This body carries a two-finger pneumatic escapement, 3,000 a year, at 0.7 MPa, with 48 N sideways on fingertips 48.5 mm out. With x from front and z from base, at y=±14.25, z=15 it takes 12.98 mm square fingers (tails to x=49.9), 9.96 mm rods with 13×2.2 seals at x=58.6, 20 mm pistons with 2 mm bumpers in front from x=62.6 and caps from x=95.8, 20.9 mm wide behind x=99.3, held by 22×1 rings at x=104 and M3 screws at x=101.5; an 8 mm high cam turns between fingers on a 4×19.8 needle at x=28.3, under a 55.3×7.97 cover with M4 screws at x=5.5 and 49, y=±26.5. Outside come M5 or M6 bolts at x=16.5 and 60, y=±27, 4 mm dowels at x=10.5 and 46, M5 side ports at x=53 and 94.5, z=7, M3 front threads at y=0, z=15 and y=±26.5, z=5.5, 4 mm switches; each piston, once out, must pipe air to the other's front.

Guides, cylinders and air ways share one block, so finger and bore stay in line without adjustment. It is extruded in 6063-T6: the die forms the lipped switch grooves, which would otherwise need a special cutter.

The finger channels are open at the top and 13.06 mm wide. Hard anodising then closes them by 0.025 mm and gives a hard sliding face. The cam's pocket is milled from above between them.

The bores are machined from the rear and leave 8.5 mm between them. Two slanted passages cross there. Each runs from a 1 mm side hole at x=70, which the piston's seal uncovers at the end of its stroke, to the front of the other bore. Reliefs 0.25 mm deep spare the seals.

The switch grooves lie 7 mm inboard of the bores' axes, because right above a bore they would break into it; here 1.5 mm remains. One dowel hole is a slot, so that the pitch can't jam the pins.

CAD program (build123d, mm):

```python
"""Body. Bore A lies at -y, bore B at +y, which is the far side."""

from math import cos, radians, sin, tan
from typing import NamedTuple
from build123d import *

LENGTH, WIDTH, HEIGHT = 106.5, 64, 29.5
AXIS_Y, AXIS_Z = 14.25, 15  # fingers, rods and bores
STROKE = 20.4
SIDES = (-1, 1)
EDGE = 0.3  # broken edges and lead-ins
COUNTERSINK = 0.2  # at the mouths of threads and of the gallery
DRILL_POINT = 118
THREADS = {3: (0.5, 2.5), 4: (0.7, 3.3), 5: (0.8, 4.2), 6: (1, 5)}  # ISO metric coarse: pitch, tap drill
ALLOWANCE = 0.04  # on sliding and locating holes, which so finish 0.015 over their nominal size, within H9
CORNER_R = 1
LAND_Y, RECESS = 20.75, 1  # the top is sunk between two lands
RIB_Y, RIB_W, RIB_H = 7.25, 5.5, 0.5
SWITCH_D, SWITCH_DEPTH, SWITCH_MOUTH, LIP_R = 4.2, 2.8, 3, 0.4  # 4 mm round auto switches slide in, after die tolerance and coat
SEAM = 0.3  # V-line along each side, level with the cover joint
VEE_Y, VEE_Z, VEE_ANGLE, VEE_R = 9.5, 3.75, 30, 0.5  # right-angled grooves in the base
KEEL_Z = 0.3  # the strip between them stands clear of the mounting face
CHANNEL_W = 13.06  # 0.045 of side play once body and finger are coated
CHANNEL_L, CHANNEL_R = 54.5, 5
STEP_L, STEP_Z = 55.5, AXIS_Z + CHANNEL_W / 2
COVER_T = HEIGHT - STEP_Z
SCREW_M = 4
SCREW_X, SCREW_Y, SCREW_DEPTH = (5.5, 49), 26.5, 7.5
CAM_X = 28.3
CAM_T = 8
CAM_PLAY = 0.2
POCKET_X, POCKET_Z = (23, 36.5), STEP_Z - CAM_T - CAM_PLAY
NEEDLE_Z = 5.5
NEEDLE_HOLE, NEEDLE_PILOT, NEEDLE_PILOT_Z = 3.99, 3.8, 4.5  # 0.035 tight once coated
BORE_D, BORE_X = 20, 62.6
ROD_HOLE = 10
ROD_SEAL_D = 13
ROD_SEAL_X = 58.6
ROD_SEAL_GROOVE = 2.5
THROAT_D = 11
BUMPER_T = 2
PISTON_L = 9.5
PISTON_X = BORE_X + BUMPER_T
HEAD_BUMPER_T = 3
HEAD_BUMPER_X = PISTON_X + PISTON_L + STROKE
CAP_RECESS = 1.7
CAP_X = HEAD_BUMPER_X + HEAD_BUMPER_T - CAP_RECESS
CAP_NOSE_L = 3.5
CAP_FLANGE_L = 4.5
CAP_PLAY = 0.1
MOUTH_D, MOUTH_X, LEAD_ANGLE = 21, CAP_X + CAP_NOSE_L, 30
RING_D = 22
RING_GROOVE_W = 1.1
RING_X = MOUTH_X + CAP_FLANGE_L + CAP_PLAY
SET_M = 3
SET_X = 101.5
MOUNT_D, MOUNT_X, MOUNT_Y = 5.1, (16.5, 60), 27  # M5 bolts pass through
MOUNT_M, MOUNT_DEPTH = 6, 10  # tapped from below
DOWEL_D, DOWEL_DEPTH, DOWEL_X, DOWEL_PITCH, DOWEL_SLOT_L = 4, 5, 10.5, 35.5, 5  # 4 H9 hole and slot for 4 mm dowels
SCRAPER_M, SCRAPER_DEPTH = 3, 6
SCRAPER_AT = [(-26.5, 5.5), (0, AXIS_Z), (26.5, 5.5)]
PORT_M, PORT_DEPTH, PORT_Z = 5, 5, 7  # M5 x 0.8 air ports
PORT_X = (LENGTH - 12 - 41.5, LENGTH - 12)  # side ports A and B, on the far side only
ORIFICE_D, ORIFICE_L = 1, 3  # between each port and its cylinder, and at the end of each sequence passage
PASSAGE_D, FEED_Z = 2.5, 6.2  # side port A's feed runs between the finger channel and the base groove
GALLERY_D, GALLERY_Y, GALLERY_Z, GALLERY_L = 4.5, 1.5, 6, 54
LINK_SPOT_FACE, LINK_DEPTH, FEED_B_DEPTH = 0.3, 13, 13
SIDE_HOLE_X, SIDE_HOLE_R = 70, 0.1  # the side holes' edges are rounded
SPOT_FACE_D = 3.5  # square to its passage; its shallow cone starts the drills and leads the ball in
SEQUENCE = {"lower": (1, 10, 25, 30, 6.5), "upper": (-1, 15, 20, 32, 3)}
RELIEF_D, RELIEF_DEPTH, RELIEF_FLOOR, RELIEF_RAMP = 12, 0.25, 1.6, 1
GALLERY_BALL, PASSAGE_BALL, BALL_GRIP, BALL_SINK = 5, 3, 0.02, 0.7  # 0.045 tight once coated
ON_BASE = (Align.CENTER, Align.CENTER, Align.MIN)
FROM_FRONT = (Align.MIN, Align.CENTER, Align.MIN)


def drill_point(d, point=DRILL_POINT):
    return d / 2 * tan(radians(90 - point / 2))


def tap_drill_depth(size, depth):
    """A blind thread is drilled three pitches deeper than it is tapped."""
    return depth + 3 * THREADS[size][0]


def ball_depth(d):
    return d / 2 + BALL_SINK


def seat_depth(ball_d):
    """A ball's seat runs on past the ball's middle, and ends in a narrower drilling that the ball can't enter."""
    return ball_depth(ball_d) + 0.3 * ball_d


def toward_web(side, angle):
    """From a bore's axis toward the other bore, turned up by the angle in bore A and down in bore B."""
    return Vector(0, cos(radians(angle)), sin(radians(angle))) * -side


def side_hole(side, angle):
    """The middle of a side hole, in the floor of its relief."""
    return Vector(SIDE_HOLE_X, side * AXIS_Y, AXIS_Z) + toward_web(side, angle) * ((BORE_D + ALLOWANCE) / 2 + RELIEF_DEPTH)


class Drilling(NamedTuple):
    """A straight air way. Depths count from its mouth, which lies on a face that is square to it."""
    mouth: Vector
    way: Vector
    d: float
    depth: float
    orifice: bool = False  # it ends in an orifice
    ball: float = 0  # the ball that closes its mouth
    spot_face: float = 0  # how far the mouth is sunk into the body


def air_drillings():
    inward = Vector(0, -1, 0)

    # Side port B opens into bore B. Side port A feeds a gallery from the rear face, which a link from the far base
    # groove's steep flank joins to bore A.
    link_way, gallery = Vector(0, -cos(radians(VEE_ANGLE)), sin(radians(VEE_ANGLE))), Vector(PORT_X[1], GALLERY_Y, GALLERY_Z)
    link_mouth = gallery + link_way * ((Vector(PORT_X[1], VEE_Y, VEE_Z) - gallery).dot(link_way) + LINK_SPOT_FACE)
    found = {
        "feed A": Drilling(Vector(PORT_X[0], WIDTH / 2, FEED_Z), inward, PASSAGE_D, WIDTH / 2 - GALLERY_Y - GALLERY_D / 4),
        "feed B": Drilling(Vector(PORT_X[1], WIDTH / 2, PORT_Z), inward, ORIFICE_D, FEED_B_DEPTH),
        "gallery": Drilling(Vector(LENGTH, GALLERY_Y, GALLERY_Z), Vector(-1, 0, 0), GALLERY_D, GALLERY_L, ball=GALLERY_BALL),
        "link": Drilling(link_mouth, link_way, PASSAGE_D, LINK_DEPTH, True, PASSAGE_BALL, LINK_SPOT_FACE)}

    # A sequence passage clips the front corner of one bore and ends in the other's side hole, just behind the seal of a piston
    # that is fully out. One is drilled from the base and one from the step behind the cover; they cross without meeting.
    for name, (side, angle, tilt, skew, spot_face) in SEQUENCE.items():
        end = side_hole(side, angle)
        way = Vector(sin(radians(skew)), 0, 0) - toward_web(side, tilt) * cos(radians(skew))
        run = (end.Z / way.Z if name == "lower" else (end.X - STEP_L) / way.X) - spot_face
        found[f"{name} sequence passage"] = Drilling(end - way * run, way, PASSAGE_D, run - ORIFICE_L, True, PASSAGE_BALL, spot_face)
    return found


def drill(d, depth, lead=0.0, point=DRILL_POINT):
    """The room that a twist drill leaves along +z, with a lead-in chamfer at its mouth."""
    with BuildPart() as hole:
        with BuildSketch(Plane.XZ):
            mouth = [(d / 2 + lead, 0), (d / 2, lead)] if lead else [(d / 2, 0)]
            Polygon((0, 0), *mouth, (d / 2, depth), (0, depth + drill_point(d, point)), align=None)
        revolve(axis=Axis.Z)
    return hole.part


def tapped(size, depth, drilled=None, point=DRILL_POINT):
    """The room of a countersunk, tapped hole along +z."""
    with BuildPart() as hole:
        add(drill(THREADS[size][1], drilled or tap_drill_depth(size, depth), point=point))
        add(drill(size, depth, COUNTERSINK, point=180))
    return hole.part


def top_outline():
    """Half the top of body and cover, from the outer corner to the centre line."""
    floor, rib_in, rib_out = HEIGHT - RECESS, RIB_Y - RIB_W / 2, RIB_Y + RIB_W / 2
    return [(WIDTH / 2, HEIGHT), (LAND_Y, HEIGHT), (LAND_Y - RECESS, floor), (rib_out + RIB_H, floor),
            (rib_out, floor + RIB_H), (rib_in, floor + RIB_H), (rib_in - RIB_H, floor), (0, floor)]


def corners_at(sketch, *points):
    """The vertices of a sketch that lie at these points."""
    return [min(sketch.vertices(), key=lambda v: abs(v.X - x) + abs(v.Y - y)) for x, y in points]


def body_section():
    slope = tan(radians(VEE_ANGLE))
    keel, side = (VEE_Y - (VEE_Z - KEEL_Z) * slope, KEEL_Z), WIDTH / 2
    with BuildSketch() as section:
        Polygon((0, KEEL_Z), keel, (VEE_Y, VEE_Z), (VEE_Y + VEE_Z / slope, 0), (side, 0), (side, STEP_Z - SEAM),
                (side - SEAM, STEP_Z), (side, STEP_Z + SEAM), *top_outline(), align=None)
        fillet(corners_at(section, keel, (side, 0), (side, HEIGHT)), CORNER_R)
        fillet(corners_at(section, (VEE_Y, VEE_Z)), VEE_R)
        with Locations((RIB_Y, HEIGHT - SWITCH_DEPTH)):
            Circle(SWITCH_D / 2, mode=Mode.SUBTRACT)
            Rectangle(SWITCH_MOUTH, SWITCH_DEPTH, align=(Align.CENTER, Align.MIN), mode=Mode.SUBTRACT)
        fillet(corners_at(section, *[(RIB_Y + s * SWITCH_MOUTH / 2, HEIGHT) for s in SIDES]), LIP_R)
        mirror(about=Plane.YZ)
    return section.sketch


def broken_ends(length, bottom):
    """The outer envelope of body or cover, with the edges of both ends chamfered."""
    with BuildPart() as envelope:
        with BuildSketch(Plane.YZ):
            with Locations((0, bottom)):
                RectangleRounded(WIDTH, HEIGHT, CORNER_R, align=(Align.CENTER, Align.MIN))
        extrude(amount=length)
        ends = envelope.edges().group_by(Axis.X)
        chamfer(ends[0] + ends[-1], EDGE)
    return envelope.part


def cylinder_room():
    """Rod hole, rod seal groove, bore, cap seat and ring groove, along +z from the body's front face."""
    lead = EDGE / tan(radians(LEAD_ANGLE))
    rod_r, bore_r = (ROD_HOLE + ALLOWANCE) / 2, (BORE_D + ALLOWANCE) / 2
    with BuildPart() as room:
        with BuildSketch(Plane.XZ):
            start = CHANNEL_L - CHANNEL_R
            Polygon((0, start), (rod_r, start), (rod_r, ROD_SEAL_X), (THROAT_D / 2, ROD_SEAL_X),
                    (THROAT_D / 2, BORE_X), (bore_r, BORE_X), (bore_r, MOUTH_X - lead), (bore_r + EDGE, MOUTH_X),
                    (MOUTH_D / 2, MOUTH_X), (MOUTH_D / 2, LENGTH - lead), (MOUTH_D / 2 + EDGE, LENGTH), (0, LENGTH), align=None)
        revolve(axis=Axis.Z)
        with Locations((0, 0, ROD_SEAL_X)):
            Cylinder(ROD_SEAL_D / 2, ROD_SEAL_GROOVE, align=ON_BASE)
        with Locations((0, 0, RING_X)):
            Cylinder(RING_D / 2, RING_GROOVE_W, align=ON_BASE)
    return room.part


def relief_room():
    """The room of a side hole's relief: a disc about z whose rim is bevelled on both sides."""
    rim, floor = RELIEF_D / 2, RELIEF_FLOOR / 2
    root, end = rim - 2 * RELIEF_DEPTH, floor + 2 * RELIEF_RAMP
    with BuildPart() as room:
        with BuildSketch(Plane.XZ):
            Polygon((0, -end), (root, -end), (rim, -floor), (rim, floor), (root, end), (0, end), align=None)
        revolve(axis=Axis.Z)
    return room.part


down, up = (0, 0, -1), (0, 0, 1)
with BuildPart() as body:
    with BuildSketch(Plane.YZ):
        add(body_section())
    extrude(amount=LENGTH)
    add(broken_ends(LENGTH, 0), mode=Mode.INTERSECT)

    # Step for the cover, finger channels and cam pocket
    with Locations((0, 0, STEP_Z)):
        Box(STEP_L, WIDTH, COVER_T, align=FROM_FRONT, mode=Mode.SUBTRACT)
    with BuildSketch(Plane.XY.offset(STEP_Z)) as channels:
        with Locations(*[(0, s * AXIS_Y) for s in SIDES]):
            Rectangle(CHANNEL_L, CHANNEL_W, align=(Align.MIN, Align.CENTER))
        fillet(channels.vertices().group_by(Axis.X)[-1], CHANNEL_R)
    extrude(amount=-CHANNEL_W, mode=Mode.SUBTRACT)
    with Locations((POCKET_X[0], 0, POCKET_Z)):
        Box(POCKET_X[1] - POCKET_X[0], 2 * AXIS_Y, STEP_Z - POCKET_Z, align=FROM_FRONT, mode=Mode.SUBTRACT)
    rims = body.edges().filter_by(Axis.X).filter_by_position(Axis.Z, STEP_Z - 0.01, STEP_Z + 0.01)
    chamfer([e for e in rims if abs(e.center().Y) < AXIS_Y + CHANNEL_W], EDGE)
    with Locations(Plane((CAM_X, 0, POCKET_Z), z_dir=down)):
        add(drill(NEEDLE_HOLE, POCKET_Z - NEEDLE_Z, EDGE), mode=Mode.SUBTRACT)
        add(drill(NEEDLE_PILOT, POCKET_Z - NEEDLE_PILOT_Z), mode=Mode.SUBTRACT)
    with Locations(*[Plane((x, s * SCREW_Y, STEP_Z), z_dir=down) for x in SCREW_X for s in SIDES]):
        add(tapped(SCREW_M, SCREW_DEPTH), mode=Mode.SUBTRACT)

    # Cylinders, and the set screws' threads
    with Locations(*[Plane((0, s * AXIS_Y, AXIS_Z), x_dir=up, z_dir=(1, 0, 0)) for s in SIDES]):
        add(cylinder_room(), mode=Mode.SUBTRACT)
    with Locations(*[Plane((SET_X, s * WIDTH / 2, AXIS_Z), z_dir=(0, -s, 0)) for s in SIDES]):
        add(drill(SET_M, WIDTH / 2 - AXIS_Y, COUNTERSINK), mode=Mode.SUBTRACT)

    # Mounting and locating holes, scraper threads
    for x, top in zip(MOUNT_X, (STEP_Z, HEIGHT)):
        with Locations(*[Plane((x, s * MOUNT_Y, top), z_dir=down) for s in SIDES]):
            add(drill(MOUNT_D, HEIGHT, EDGE), mode=Mode.SUBTRACT)
        with Locations(*[(x, s * MOUNT_Y, 0) for s in SIDES]):
            add(drill(MOUNT_M, MOUNT_DEPTH, COUNTERSINK, point=180), mode=Mode.SUBTRACT)
    with BuildSketch(Plane.XY.offset(KEEL_Z)):
        with Locations((DOWEL_X, 0)):
            Circle((DOWEL_D + ALLOWANCE) / 2)
        with Locations((DOWEL_X + DOWEL_PITCH, 0)):
            SlotOverall(DOWEL_SLOT_L + ALLOWANCE, DOWEL_D + ALLOWANCE)
    extrude(amount=DOWEL_DEPTH, mode=Mode.SUBTRACT)
    chamfer(body.edges(Select.LAST).group_by(Axis.Z)[0], EDGE)
    with Locations(*[Plane((0, y, z), z_dir=(1, 0, 0)) for y, z in SCRAPER_AT]):
        add(tapped(SCRAPER_M, SCRAPER_DEPTH), mode=Mode.SUBTRACT)

    # Side ports and air drillings
    with Locations(*[Plane((x, WIDTH / 2, PORT_Z), z_dir=(0, -1, 0)) for x in PORT_X]):
        add(tapped(PORT_M, PORT_DEPTH), mode=Mode.SUBTRACT)
    for hole in air_drillings().values():
        if hole.spot_face:
            with Locations(Plane(hole.mouth - hole.way * 2 * hole.spot_face, z_dir=hole.way)):
                add(drill(SPOT_FACE_D, 2 * hole.spot_face), mode=Mode.SUBTRACT)
        with Locations(Plane(hole.mouth, z_dir=hole.way)):
            add(drill(hole.d, hole.depth), mode=Mode.SUBTRACT)
            if hole.orifice:
                add(drill(ORIFICE_D, hole.depth + ORIFICE_L + ORIFICE_D), mode=Mode.SUBTRACT)
            if hole.ball:
                add(drill(hole.ball - BALL_GRIP, seat_depth(hole.ball), 0 if hole.spot_face else COUNTERSINK), mode=Mode.SUBTRACT)

    # Reliefs and rounded edges where the piston seals pass the side holes
    for side, angle, *_ in SEQUENCE.values():
        centre, outward = side_hole(side, angle), toward_web(side, angle)
        with Locations(Plane(centre - outward * RELIEF_D / 2, x_dir=-outward, z_dir=(1, 0, 0))):
            add(relief_room(), mode=Mode.SUBTRACT)
        fillet([e for e in body.edges() if all((v.center() - centre).length < 0.7 * ORIFICE_D for v in e.vertices())], SIDE_HOLE_R)

result = body.part
```
